Eleven clamping screws on an electrophoresis tank are turned by hand, with no tools and often in wet gloves. Each is a stock nylon M8 x 40 hexagon bolt. This part gives the bolt its grip.

- Bolt head: 13 mm across flats, 5.3 mm high. The grip must never turn or pull off it.
- Tightening torque: 0.4 N m, with no more than about 20 N at the fingers. The thread takes the axial force.
- At the tightest screw, 10.9 mm of shank shows between the head's underside and the tapped part. The grip must not touch that part.
- The nearest neighbouring screw is 80 mm away.
- The screws sit beside baths at up to 3 kV, so no metal.
- Splashes of TBE buffer, rinsing with water, 4 to 55 °C.
- 2,200 a year.

At 2,200 a year a small injection mould is justified, and moulding straight over the bolt's head saves a joint. PA6 matches the nylon bolt and keeps metal away from the baths. The hexagon carries the torque. Plastic above and below the head keeps it from pulling out.

Three lobes reach 20 mm from the axis, and a fingertip presses on a lobe's side at about 15 mm. There 0.4 N m needs 0.4 / 0.015 = 27 N in all. Thumb and finger share it on two lobes, about 13 N each, which is within the 20 N. The waists between them come in to 11 mm, so wet fingers push on a lobe and do not rely on friction.

Solid lobes 11 mm wide would sink as they cool. They are cored from the back, leaving walls of about 2 mm, thinning to 1.2 mm at the corners of the bolt's head, and a 2.5 mm front. The outside has 1 degree of draft and the cores half a degree. A tapered hub runs down the shank and ends 8 mm below the head's underside, which leaves 2.9 mm before the tapped part.

The model, in build123d:

```python
"""Knob. Moulded over the bolt's head, whose underside is at z = 0."""

from build123d import *

THREAD = 8
BOLT_L, BOLT_AF, BOLT_HEAD = 40, 13, 5.3  # ISO 4017 M8 x 40 in nylon, its head moulded in
LOBE_R, LOBE_W, WAIST_R, KNOB_T, KNOB_R, HUB_D, HUB_L = 20, 11, 11, 9, 2, 17.5, 7
KNOB_WALL, KNOB_BACK, DRAFT = 2, -1, 1
DOWN = (Align.CENTER, Align.CENTER, Align.MAX)


def knob_outline():
    with BuildSketch() as lobes:
        with BuildLine():
            for turn in (0, 120, 240):
                tip = [Vector(LOBE_R, y).rotate(Axis.Z, turn) for y in (-LOBE_W / 2, LOBE_W / 2)]
                Line(*tip)
                ThreePointArc(tip[1], Vector(WAIST_R, 0).rotate(Axis.Z, turn + 60), tip[0].rotate(Axis.Z, 120))
        make_face()
        fillet(lobes.vertices(), KNOB_R + 1)
    return lobes.sketch


def make_bolt():
    with BuildPart() as bolt:
        with BuildSketch():
            RegularPolygon(BOLT_AF / 2, 6, major_radius=False)
        extrude(amount=BOLT_HEAD)
        Cylinder(THREAD / 2, BOLT_L, align=DOWN)
        chamfer(bolt.edges().sort_by(Axis.Z)[0], 0.6)
    return bolt.part


back = Plane.XY.offset(KNOB_BACK)
with BuildPart() as knob:
    with BuildSketch(back):
        add(knob_outline())
    extrude(amount=KNOB_T, taper=DRAFT)
    fillet(knob.edges().group_by(Axis.Z)[-1], KNOB_R)
    with BuildSketch(back):  # cored lobes
        offset(knob_outline(), -KNOB_WALL)
        Circle(HUB_D / 2, mode=Mode.SUBTRACT)
        with PolarLocations(WAIST_R, 3, 60):
            Circle(3.5, mode=Mode.SUBTRACT)
    extrude(amount=KNOB_T - KNOB_WALL - 0.5, taper=DRAFT / 2, mode=Mode.SUBTRACT)
    with Locations(back):
        Cone(THREAD / 2 + 1.5, HUB_D / 2, HUB_L, align=DOWN)
    add(make_bolt(), mode=Mode.SUBTRACT)

result = knob.part
```
